Rollers on upright axes guide a conveyor chain round a bend. They stand between two curved bars, and this is the upper bar of the widest bay. 80 are needed a year.

Datum: the bend's centre, and the plane of the rollers' upper ends.

- Six rollers on a 630 mm radius, 11.67° apart, the first at 5.83°. Their sleeves press against the bar from below.
- An M12 screw comes up through each sleeve and ends about 12 mm above the datum plane.
- The bay is closed at 0° and 70° by upright radial plates, 12 mm thick and centred on those angles. They carry the bar and reach from 425 to 658 mm radius.
- Trolleys pass outside 669 mm radius.
- The chain presses each roller toward the centre with 590 N, half of it on this bar.
- Booth air with overspray.

I make the bar a flat arc of 12 mm S235, laser-cut, with radial ends. They meet the two plates at the bar's inner edge and leave 0.6 mm at its outer edge, which the weld fills.

The screws come from below, so this bar is their nut. Six tapped M12 holes go right through; 12 mm gives almost seven turns of thread, and no loose nuts lie above the chain.

The bar is 60 mm wide and centred on the rollers, from 600 to 660 mm radius. That leaves 9 mm to the passing trolleys. The rollers push inward all along the curve, so the bar works as an arch as far as the plates hold its ends. 295 N every 11.67° (0.204 rad) becomes about 1,450 N of thrust, and across a hole (60 - 12) x 12 = 576 mm² remain: 2.5 MPa. But the plates are thin and give along the curve. If they held the bar only radially, it would bend over the arc's rise of 114 mm: 1,450 N / cos 35° x 0.114 m = 202 N m at mid-bay. On 12 x 60² / 6 = 7,200 mm³ that is 28 MPa, still far below the 235 MPa at which S235 yields.

CAD program (build123d, mm):

```python
"""Long upper bar."""

import math
from build123d import *

YOKE_T = 12
BAR_W = 60
BAR_T = 12
ROLLER_R = 630
ROLLERS_IN_BAY = {30: 3, 50: 4, 70: 6}  # degrees from yoke to yoke: rollers
CLEAR = {4: 4.5, 5: 5.5, 6: 6.6, 8: 9, 10: 11, 12: 13, 16: 17.5}
SUNK_HEADS = {4: (8.96, 2.5), 12: (26.88, 8)}  # ISO 10642: diameter, key
UP = (0, 0, 1)
DOWN = (0, 0, -1)
RIGHT = (1, 0, 0)
BACK = (0, 1, 0)


def polar(radius, degrees):
    return radius * math.cos(math.radians(degrees)), radius * math.sin(math.radians(degrees))


def seat(point, up=UP, x=None):
    """The place at a point whose z axis is 'up'."""
    return Location(Plane(point, x_dir=x or (BACK if abs(up[0]) == 1 else RIGHT), z_dir=up))


def sector(inner, outer, start, end):
    arcs = [Edge.make_three_point_arc(*(polar(r, a) for a in (start, (start + end) / 2, end))) for r in (inner, outer)]
    face = Face(Wire([arcs[1], Edge.make_line(arcs[1] @ 1, arcs[0] @ 1), arcs[0], Edge.make_line(arcs[0] @ 0, arcs[1] @ 0)]))
    return face if face.normal_at().Z > 0 else -face


def on_level(spots, z, up=UP):
    return [seat((x, y, z), up) for x, y in spots]


def yoke_half(radius):
    return math.degrees(math.asin(YOKE_T / 2 / radius))


def bay_strip(inner, outer, bay):
    """An arc that fits between two yokes."""
    return sector(inner, outer, yoke_half(inner), bay - yoke_half(inner))


def roller_angles(bay):
    return [bay * (k + 0.5) / ROLLERS_IN_BAY[bay] for k in range(ROLLERS_IN_BAY[bay])]


bay = 70
tapped = True

with BuildPart() as bar:
    extrude(bay_strip(ROLLER_R - BAR_W / 2, ROLLER_R + BAR_W / 2, bay), BAR_T)
    with Locations(*on_level([polar(ROLLER_R, a) for a in roller_angles(bay)], 0, DOWN)):
        if tapped:
            Hole(6)
        else:
            CounterSinkHole(CLEAR[12] / 2, SUNK_HEADS[12][0] / 2, counter_sink_angle=90)

result = bar.part
```
